Please design the removable cheek that carries the free side of a robot's wrist and lets the cables in. Datum: the wrist's pitch axis, x rearward along the forearm, y outward from its middle.

It bolts to the forearm's flat at y 40: M4 threads at x 98, z ±29 and x 144, z ±26; two 4 mm dowels near x 113, z ±30. The forearm's cable opening there is 60 × 42, centred at x 124. The wrist's side is at y 39 and holds a 30 × 42 × 7 bearing flush. A bush, 16 mm bore and 18 outside with a Ø24 flange, lines the cable way. A Ø10 sleeved pin on the wrist, 27 mm from the axis and 6 mm proud, swings ±115° about the forward direction and must be stopped just beyond.

Outside, a cover sits at y 66 on M3 screws at x 20 and 128, z ±35. It shares the forearm's outline: ends of radius 39 about the axis and 41 about x 131, joined by flanks that bulge at radius 780. A cable clip (M5) and an earth screw (M4) also need a place. A line down the wrist's front edge marks its zero, and needs one here to meet. Expect 850 N from the pin at the stop, and as much across the bearing. Annual quantity 300, indoor use.

The wrist must be guided on this side without being forced, and cables must pass through its very axis. Hence a hollow spigot: Ø29.98 for the bearing, bored to 18 mm for the bush, which leaves a 6 mm wall. Its collar stops 0.4 mm short of the bearing, so the reducer on the far side alone locates the wrist endways.

The body is a tray in A356, sand cast with its hollow up and milled on both faces. Its floor is 9 mm thick and its rim 5 mm wide, 17 mm above the floor, which gives the cables a covered channel.

The stop is an arc groove in the inner face, 11 mm wide and 6 mm deep. Its ends stop the pin at about ±116.5°, and 3 mm of floor stays behind it.

The four screw holes have clearance, so the bearing can centre the piece before it is tightened. The dowel holes are then drilled and reamed through both pieces together.

The model, in build123d:

```python
"""Forearm support."""

import math
from functools import cache
from types import SimpleNamespace as Sizes
from build123d import *

RANGE = {1: (-170, 170), 2: (-59, 161), 3: (-38, 152), 4: (-170, 170), 5: (-115, 115), 6: (-360, 360)}  # J2 counts forward, J3 and J5 upward
OVERRUN = 0.5  # degrees past a joint's range at which its stop groove's ends are centred; the wrist's sleeve has 0.5 mm of play there, and stops about 1 degree further on
DRAFT = math.tan(math.radians(1.1))  # sand castings
STOCK = 2  # on cast faces that are machined
LEAD_IN = 0.5
FIT = 0.02  # play of a spigot, taken off the shaft
PITCH = {2: 0.4, 3: 0.5, 4: 0.7, 5: 0.8, 8: 1, 10: 1}  # M8 and M10 are fine threads
CLEAR = {2: 2.4, 3: 3.4, 4: 4.5, 5: 5.5}
POINT = 0.5 / math.tan(math.radians(70))  # a drill's point for each mm of its diameter
BEARING = {2: (55, 72, 9), 3: (40, 52, 7), 5: (30, 42, 7)}  # bore, outside and width, by joint: 2 is the shoulder, 3 the elbow, 5 the wrist's pitch
COLLAR_STEP, END_PLAY = 1.5, 0.4  # the collar behind a support bearing's inner ring; the reducer locates the joint
BUSH = {2: Sizes(bore=40, wall=2, long=30, flange=52), 3: Sizes(bore=30, wall=2, long=26, flange=42), 5: Sizes(bore=16, wall=1, long=17, flange=24)}  # line the harness bores
STOP_PIN, PIN_OUT, PIN_AT = {3: (10, 24), 5: (6, 14)}, {3: 10, 5: 6}, {3: (36, 90), 5: (27, 180)}  # hardened pins; radius and angle on the moving link
SLEEVE_WALL = 2  # polyurethane, on the J5 pin
TABLE_SIDE = 62
RIM = 5
SUPPORT_FLOOR = {2: 9, 3: 13, 5: 9}
ARM_FORK = 55
FORE_LOBES, FORE_FLANKS = [(0, 39), (131, 41)], [-780]
FORE_RIM = 66
FORE_FORK = 40
FORE_COVER_SCREWS = [(x, z) for x in (20, 128) for z in (-35, 35)]
FORE_BOLTS, FORE_DOWELS = [(x, s * z) for x, z in ((98, 29), (144, 26)) for s in (1, -1)], [(112, 30), (114, -30)]
FORE_CLIP_SCREW, FORE_EARTH = (86, -3.5), (70, 26)
WRIST_SIDE = 39
MARK, EDGE_MARK = (1.5, 0.5), (1.2, 7)  # zero marks: width and depth; depth and length of those that are cut down an edge


def drive_side(y):
    """A face that looks to -Y, with sizes in x and z. Each such side is a plane and the way out of the metal."""
    return Plane.XZ.offset(-y), Vector(0, -1, 0)


def cable_side(y):
    return Plane.XZ.offset(-y), Vector(0, 1, 0)


def on(side, points, lift=0):
    """Places on a side, with their Z out of the metal."""
    plane, out = side
    return [Plane(plane.from_local_coords(p) + out * lift, plane.x_dir, out).location for p in points]


def polar(radius, angle, centre=(0, 0)):
    return centre[0] + radius * math.cos(math.radians(angle)), centre[1] + radius * math.sin(math.radians(angle))


def lobes(circles, flanks, grow=0):
    """Round lobes (x, radius) in a row, joined by tangent arcs: a positive flank radius is a waist, a negative one a belly."""
    arcs = []
    for (x0, r0), (x1, r1), flank in zip(circles, circles[1:], flanks):
        a, b, span = abs(flank + r0), abs(flank + r1), x1 - x0
        along = (a * a - b * b + span * span) / (2 * span)
        centre = Vector(x0 + along, math.copysign(math.sqrt(a * a - along * along), flank))
        ends = [Vector(x, 0) + (centre - Vector(x, 0)).normalized() * math.copysign(r + grow, flank) for x, r in ((x0, r0), (x1, r1))]
        arcs.append((ends[0], centre + ((ends[0] + ends[1]) / 2 - centre).normalized() * abs(flank - grow), ends[1]))
    joints = [(a[2], Vector(x, 0) + ((a[2] + b[0]) / 2 - Vector(x, 0)).normalized() * (r + grow), b[0]) for a, b, (x, r) in zip(arcs, arcs[1:], circles[1:])]
    flip = lambda p: Vector(p.X, -p.Y)
    with BuildSketch() as outline:
        with BuildLine():
            for arc in arcs + joints:
                ThreePointArc(*arc)
                ThreePointArc(*map(flip, arc))
            ThreePointArc(arcs[0][0], (circles[0][0] - circles[0][1] - grow, 0), flip(arcs[0][0]))
            ThreePointArc(arcs[-1][2], (circles[-1][0] + circles[-1][1] + grow, 0), flip(arcs[-1][2]))
        make_face()
    return outline.face()


def rounded(points, radius, grow=0):
    """A polygon, counter-clockwise, with its sides moved out by grow and its corners rounded (one radius, or one for each)."""
    radii = radius if isinstance(radius, (list, tuple)) else [radius] * len(points)
    points, bends = [Vector(p) for p in points], []
    for a, b, c, r in zip(points[-1:] + points, points, points[1:] + points[:1], radii):
        u, v = (b - a).normalized(), (c - b).normalized()
        turn = math.atan2(u.cross(v).Z, u.dot(v))
        out = Vector(u.Y + v.Y, -u.X - v.X).normalized()
        b, r = b + out * (grow / math.cos(turn / 2)), r + grow * math.copysign(1, turn)
        reach = r * abs(math.tan(turn / 2))
        bends.append((b - u * reach, b - out * math.copysign(r / math.cos(turn / 2) - r, turn), b + v * reach))
    with BuildSketch() as outline:
        with BuildLine():
            for bend, after in zip(bends, bends[1:] + bends[:1]):
                ThreePointArc(*bend)
                Line(bend[2], after[0])
        make_face()
    return outline.face()


def box(x0, x1, y0, y1, radius, grow=0):
    return rounded([(x0, y0), (x1, y0), (x1, y1), (x0, y1)], radius, grow)


def centred(wide, high, radius, grow=0, centre=(0, 0)):
    return box(centre[0] - wide / 2, centre[0] + wide / 2, centre[1] - high / 2, centre[1] + high / 2, radius, grow)


def disc(radius, centre=(0, 0)):
    return Pos(*centre) * Face(Wire.make_circle(radius))


def combined(faces, less=(), within=None, cutter=0):
    """Outlines joined, with others taken away; cutter rounds the corners that are left for a mill."""
    with BuildSketch() as outline:
        for face in faces:
            add(face)
        for face in less:
            add(face, mode=Mode.SUBTRACT)
        if within:
            add(within, mode=Mode.INTERSECT)
    face = outline.face()
    return Face(face.outer_wire().offset_2d(-cutter).offset_2d(cutter)) if cutter else face


def slot(wide, long, centre, angle=0):
    with BuildSketch() as outline:
        with Locations(centre):
            SlotOverall(long, wide, rotation=angle)
    return outline.face()


def tray(outline, screws):
    """The hollow of a cheek: a rim with a boss at each cover screw."""
    return combined([outline], [disc(4.5, p) for p in screws], cutter=5.5)


def arc_slot(radius, wide, start, end, centre=(0, 0)):
    with BuildSketch() as outline:
        SlotArc(Edge.make_three_point_arc(*[polar(radius, a, centre) for a in (start, (start + end) / 2, end)]), wide)
    return outline.face()


def subtended(chord, radius):
    return 2 * math.degrees(math.asin(chord / 2 / radius))


def pin_travel(joint, beyond=0):
    """The angles at which the ends of a stop pin's groove are centred, seen on the support; beyond: that far on from there."""
    radius, angle = PIN_AT[joint]
    more = OVERRUN + subtended(beyond, radius)
    return angle - RANGE[joint][1] - more, angle - RANGE[joint][0] + more


def fore_outline(grow=0):
    return lobes(FORE_LOBES, FORE_FLANKS, grow)


def drafted(side, outline, start, end, parting, grow=0, draft=DRAFT):
    """A prism from one level of a side to another. outline(grow) is its section at the parting, from which it narrows both ways."""
    levels = sorted({start, end} | ({parting} if min(start, end) < parting < max(start, end) else set()))
    return Solid.make_loft([(side(h)[0] * outline(grow - draft * abs(h - parting))).outer_wire() for h in levels], ruled=True)


def softened(solid, side, radius):
    """The solid with the edges of its face on that side rounded."""
    plane = side[0]
    return solid.fillet(radius, [e for e in solid.edges() if all(abs(plane.to_local_coords(e @ t).Z) < 1e-4 for t in (0, 0.5, 1))])


def turned(profile):
    """A solid about Z from its (radius, z) outline."""
    return Solid.revolve(Face(Wire.make_polygon([(r, 0, z) for r, z in profile])), 360, Axis.Z)


def faced(side, region=None, high=STOCK + 4):
    """A flat: all that stands above the side, within a region if one is given."""
    extrude(side[0] * (region or centred(900, 900, 10)), amount=high, dir=side[1], mode=Mode.SUBTRACT)


def pocket(side, outlines, depth):
    extrude([side[0] * o for o in outlines], amount=depth, dir=-side[1], mode=Mode.SUBTRACT)


def holes(side, points, profile):
    add([place * turned([(0, 0), *profile]) for place in on(side, points)], mode=Mode.SUBTRACT)


def bored(side, centre, d, depth):
    """A round recess with room to spare."""
    holes(side, [centre], [(d / 2, 0), (d / 2, -depth), (0, -depth)])


def seat(side, centre, d, depth):
    """A fine-bored seat with a lead-in."""
    holes(side, [centre], [(d / 2 + LEAD_IN, 0), (d / 2, -LEAD_IN), (d / 2, -depth), (0, -depth)])


def raised(side, high):
    return side[0].offset(side[0].z_dir.dot(side[1]) * high), side[1]


def spigot(side, centre, d, high, collar):
    """A round stub with a lead-in, which stands high above a flat; collar is the diameter and height of its shoulder."""
    for across, level in ((collar[0], 0), (d, collar[1])):
        faced(raised(side, level), combined([centred(900, 900, 10)], [disc(across / 2, centre)]), high + 4)
    holes(raised(side, high), [centre], [(d / 2 - LEAD_IN, 0), (d / 2, -LEAD_IN), (d / 2 + 1, -LEAD_IN), (d / 2 + 1, 5), (0, 5)])


def drilled(side, points, d, depth):
    holes(side, points, [(d / 2, 0), (d / 2, -depth), (0, -depth - POINT * d)])


def tapped(side, points, m, grip):
    """Threads for screws that go in by grip: the tap goes two pitches further, the drill four."""
    pitch, core = PITCH[m], m - PITCH[m]
    holes(side, points, [(m / 2, 0), (m / 2, -grip - 2 * pitch), (core / 2, -grip - 2 * pitch), (core / 2, -grip - 4 * pitch), (0, -grip - 4 * pitch - POINT * core)])


def pinned(side, points, d, depth, lead_in=0):
    """H7 dowel holes that are drilled and reamed through a support and into its link in one go, at assembly. Until then the support has pilot holes, and the link none."""
    r = d / 2
    mouth = [(r + lead_in, 0), (r, -lead_in)] if lead_in else [(r, 0)]
    holes(side, points, [*mouth, (r, -depth), (d / 2 - 0.1, -depth), (d / 2 - 0.1, -depth - 1), (0, -depth - 1 - POINT * (d - 0.2))])


def zero_mark(side, centre, long, angle, depth=MARK[1]):
    pocket(raised(side, 1), [slot(MARK[0], long, centre, angle)], 1 + depth)


def edge_mark(side, centre, radius, angle):
    """A line down the outside of a lobe or boss, cut from its face in the clamping that also cuts its seat."""
    zero_mark(side, polar(radius - EDGE_MARK[0] + 2, angle, centre), 4, angle, EDGE_MARK[1])


def support_hollow(outline, floor, rim):
    """The cast hollow of a support, which is then milled to its tray."""
    return softened(drafted(cable_side, outline, floor + STOCK, rim + STOCK + 1, rim + STOCK + 1, -13, 0.1), cable_side(floor + STOCK), 3)


TRAY = {2: TABLE_SIDE + SUPPORT_FLOOR[2], 3: ARM_FORK + SUPPORT_FLOOR[3], 5: FORE_FORK + SUPPORT_FLOOR[5]}


def support_casting(outline, inner, rim, joint, centre, gap):
    d, _, wide = BEARING[joint]
    with BuildPart() as blank:
        add(drafted(cable_side, outline, inner - STOCK, rim + STOCK, inner - STOCK, 0.4))
        add(drafted(cable_side, lambda g: disc(d / 2 + g, centre), inner - gap - wide - STOCK, inner, inner, COLLAR_STEP + STOCK, 0.05))
        add(support_hollow(outline, TRAY[joint], rim), mode=Mode.SUBTRACT)
    return blank.part


def support_cuts(outline, screws, inner, rim, joint, centre, gap):
    """What all three supports have: the spigot inside, rim and tray outside, and the harness bore.
    A support floats on its loose screws until its bearing has centred it; it is then tightened, and only then are its dowel holes drilled and reamed through both pieces."""
    (d, _, wide), bush, floor = BEARING[joint], BUSH[joint], TRAY[joint]
    spigot(drive_side(inner), centre, d - FIT, gap + wide, (d + 2 * COLLAR_STEP, gap - END_PLAY))
    faced(cable_side(rim))
    pocket(cable_side(rim), [tray(outline(-RIM), screws)], rim - floor)
    bored(cable_side(floor), centre, bush.flange + 0.5, bush.wall)
    seat(cable_side(floor - bush.wall), centre, bush.bore + 2 * bush.wall, SUPPORT_FLOOR[joint] + gap + wide)
    tapped(cable_side(rim), screws, 3, 5)


def fore_window(grow=0):
    return box(94, 154, -21, 21, 11, grow)


@cache
def fore_support_casting():
    return support_casting(fore_outline, FORE_FORK, FORE_RIM, 5, (0, 0), FORE_FORK - WRIST_SIDE)


floor, through = cable_side(TRAY[5]), SUPPORT_FLOOR[5] + 1
with BuildPart() as support:
    add(fore_support_casting())
    support_cuts(fore_outline, FORE_COVER_SCREWS, FORE_FORK, FORE_RIM, 5, (0, 0), FORE_FORK - WRIST_SIDE)
    pocket(drive_side(FORE_FORK), [arc_slot(PIN_AT[5][0], STOP_PIN[5][0] + 2 * SLEEVE_WALL + 1, *pin_travel(5))], PIN_OUT[5])
    edge_mark(drive_side(FORE_FORK), (0, 0), FORE_LOBES[0][1], 180)
    pocket(floor, [fore_window()], through)
    drilled(floor, FORE_BOLTS, CLEAR[4], through)
    pinned(floor, FORE_DOWELS, 4, through, 0.3)
    tapped(floor, [FORE_CLIP_SCREW], 5, through)
    tapped(floor, [FORE_EARTH], 4, through)

result = support.part
```
